A motor's angle is read from a magnet that turns with its shaft, over a sensor on a circuit board. This part joins magnet and shaft. Datum: the shaft's lower end and the axis; sizes in mm, downward.

- Shaft: 6 outside, bore 4, free for 6.5 above the datum.
- Magnet: disc 6 across and 2.5 thick, magnetised across its diameter. Its lower face must lie at 4.9, which is 1.5 above the sensor.
- The shaft's end turns in a fixed hole 9.6 across.
- The magnet must run true to the shaft, and its field must reach the sensor undisturbed.
- 1,600 rpm; no load but its own weight.
- 100 a year.

The field must not be drawn aside, so steel is out; the holder is 6061. Seat and stem are turned in one holding, so that the magnet runs true to the shaft.

The stem is 3.96 mm across and goes 4 mm into the 4 mm bore, where it is bonded. Below it the head stops against the shaft's end, which sets the height without a gauge. The head is 4.4 mm long and its seat 2 mm deep, so the magnet's face comes to 4.4 − 2 + 2.5 = 4.9 mm.

The magnet stands 0.5 mm out of its seat, so no rim comes nearer the sensor than the magnet does. The seat is 6.1 mm across, which leaves room for adhesive. The head is 8 mm across: 0.95 mm of wall round the magnet, and 0.8 mm of air to the fixed hole.

CAD program (OpenSCAD, mm):

```openscad
// Magnet holder; z = 0 is the head's lower face and z points up, so the shaft's lower end is at z = 4.4.

$fn = 96;

BASE_H = 15;
PLATE_T = 2;
LEAD_IN = 0.3;
EDGE = 0.2;  // edge break on machined pieces
SHAFT_TAIL = 0.5;
MAGNET_T = 2.5;
MAGNET_SEAT_D = 6.1;
MAGNET_SEAT_L = 2;
SENSOR_H = 1.1;
SENSOR_GAP = 1.5;
HOLDER_D = 8;
HOLDER_STEM_D = 3.96;
HOLDER_STEM_L = 4;
POST_L = 6;
Z_WAIST = BASE_H + PLATE_T;
Z_BOARD_TOP = BASE_H - POST_L;
Z_MAGNET = Z_BOARD_TOP + SENSOR_H + SENSOR_GAP;
Z_HOLDER = Z_MAGNET + MAGNET_T - MAGNET_SEAT_L;
HOLDER_H = Z_WAIST - SHAFT_TAIL - Z_HOLDER;

module holder() {
    rotate_extrude()
        polygon([
            // magnet seat
            [0, MAGNET_SEAT_L],
            [MAGNET_SEAT_D / 2, MAGNET_SEAT_L],
            [MAGNET_SEAT_D / 2, LEAD_IN],
            [MAGNET_SEAT_D / 2 + LEAD_IN, 0],
            // head
            [HOLDER_D / 2 - EDGE, 0],
            [HOLDER_D / 2, EDGE],
            [HOLDER_D / 2, HOLDER_H],
            // stem
            [HOLDER_STEM_D / 2, HOLDER_H],
            [HOLDER_STEM_D / 2, HOLDER_H + HOLDER_STEM_L - LEAD_IN],
            [HOLDER_STEM_D / 2 - LEAD_IN, HOLDER_H + HOLDER_STEM_L],
            [0, HOLDER_H + HOLDER_STEM_L]
        ]);
}

holder();
```
